Coordinates: x from the robot's middle plane, y rearward from its axle; mm.

- Carries the rear deck's visible plate and cover sheet, and locates the side covers.
- Below: two steel rails, 31.75 wide at x ±150, y 30 to 372; M4 threads at y 80, 200, 310.
- Above: a 426 × 292 plate centred at y 208, with M4 screws at x ±185, y 90 and 326. Its own screw heads hang below it within x ±126, y 100 to 171. A cover sheet is taped on around it; forward of y 24.3 it bends down.
- Side covers: M4-threaded brackets come up from below at x ±203.5, y 110 and 270. Each must shift 1 mm any way to set the seams.
- A driver must pass straight down at x ±203.5, y 215.
- Two 3.5 mm leads in a 12 mm grommet pass at x −238, y 178.
- Covers' bevelled edges: x ±249.7, y 364.7, corner radius 74.7, level with the cover sheet's top, 4 mm above this plate. Below that the bevels spread outward at 45°.
- Load: two 0.5 kg castings. 150 a year.

Everything above must lie flat, so I want one plain plate with no head standing proud. I choose 4.76 mm 6061, laser-cut, then drilled and tapped. That gives an M4 thread nearly seven turns, so the visible plate screws straight into it.

Seen from above, the outline stays 0.7 mm inside the covers' bevelled edges. At the plate's top face, 4 mm lower, the bevels are 4.7 mm away, so a cover shifted by 1 mm still clears it. The plate starts at y 27, behind the cover sheet's bend. A window of 264 × 240 mm clears the screw heads under the visible plate, saves weight, and still leaves the rails covered over their full width.

Screws into the rails are countersunk. At the cover brackets the holes are 6 mm for M4 screws, which gives the 1 mm of shift. A countersink would centre the screw and undo that, so these have flat counterbores, 12 wide and 2.4 deep, which hide a low flanged head under the visible plate. Two 16 mm holes let the driver through, and a 12 mm one takes the grommet.

The model, in OpenSCAD:

```openscad
// Deck subplate.

$fn = 96;
eps = 0.01;

HALF_W = 265;
HALF_L = 380;
CORNER = 90;
STEP_TOP = 15;
WALL = 3;
RIM = 16;  // from the robot's outer face to the plate's edge
REAR_Y = 208;
PLATE = 4.76;
CLEAR = 4.5;  // M4
FRAME_X = 150;
TOP_RAIL_SCREW_Y = [80, 200, 310];
LUG_REACH = 59;
LUG_SEAT_DEPTH = 0.5;
// a lug's screw floats 1 each way, for setting the seams
LUG_HOLE = 6;
LUG_SINK = [12, 2.4];  // diameter, depth
DRIVER_HOLE = 16;
DECK_LUG_Y = [110, 270];
BAY_LUG_Y = [-200, -20, 215];
LEAD_HOLE = 12;
LEAD_AT = [-238, 178];

// Left and right of the middle plane.
function pair(x, ys) = [for (y = ys, s = [1, -1]) [s * x, y]];

// Left and right, fore and aft.
function quad(x, y) = pair(x, [y, -y]);

LUG_X = HALF_W - WALL + LUG_SEAT_DEPTH - LUG_REACH;
DECK_LUGS = pair(LUG_X, DECK_LUG_Y);
INSERT_SCREWS = quad(185, 118);

// Down from the plate's top; right through by default.
module holes(points, d, depth = PLATE + eps) {
    for (p = points)
        translate([p.x, p.y, PLATE - depth])
            cylinder(d = d, h = depth + eps);
}

// For ISO 10642.
module countersunk(points, size, clear) {
    sink = 1.12 * size - clear / 2;
    holes(points, clear);
    for (p = points)
        translate([p.x, p.y, PLATE - sink])
            cylinder(r1 = clear / 2, r2 = 1.12 * size + eps, h = sink + eps);
}

// Oversize and counterbored, in a subplate.
module lug_holes(points) {
    holes(points, LUG_HOLE);
    holes(points, LUG_SINK[0], LUG_SINK[1]);
}

module rounded(x0, y0, x1, y1, r) {
    offset(r = r)
        translate([x0 + r, y0 + r])
            square([x1 - x0 - 2 * r, y1 - y0 - 2 * r]);
}

// The robot's outline from above.
module plan(inset = 0) {
    w = HALF_W - inset;
    l = HALF_L - inset;
    rounded(-w, -l, w, l, CORNER - inset, $fn = 360);
}

difference() {
    linear_extrude(PLATE)
        difference() {
            plan(RIM);
            translate([-HALF_W, -HALF_L])
                square([2 * HALF_W, HALF_L + STEP_TOP + 12]);
            rounded(-132, 80, 132, 320, 12);
        }
    countersunk(pair(FRAME_X, TOP_RAIL_SCREW_Y), 4, CLEAR);
    lug_holes(DECK_LUGS);
    holes(pair(LUG_X, [BAY_LUG_Y[2]]), DRIVER_HOLE);  // a straight driver's way to the side covers' lower rear brackets
    translate([0, REAR_Y, 0])
        holes(INSERT_SCREWS, 4);
    holes([LEAD_AT], LEAD_HOLE);
}
```
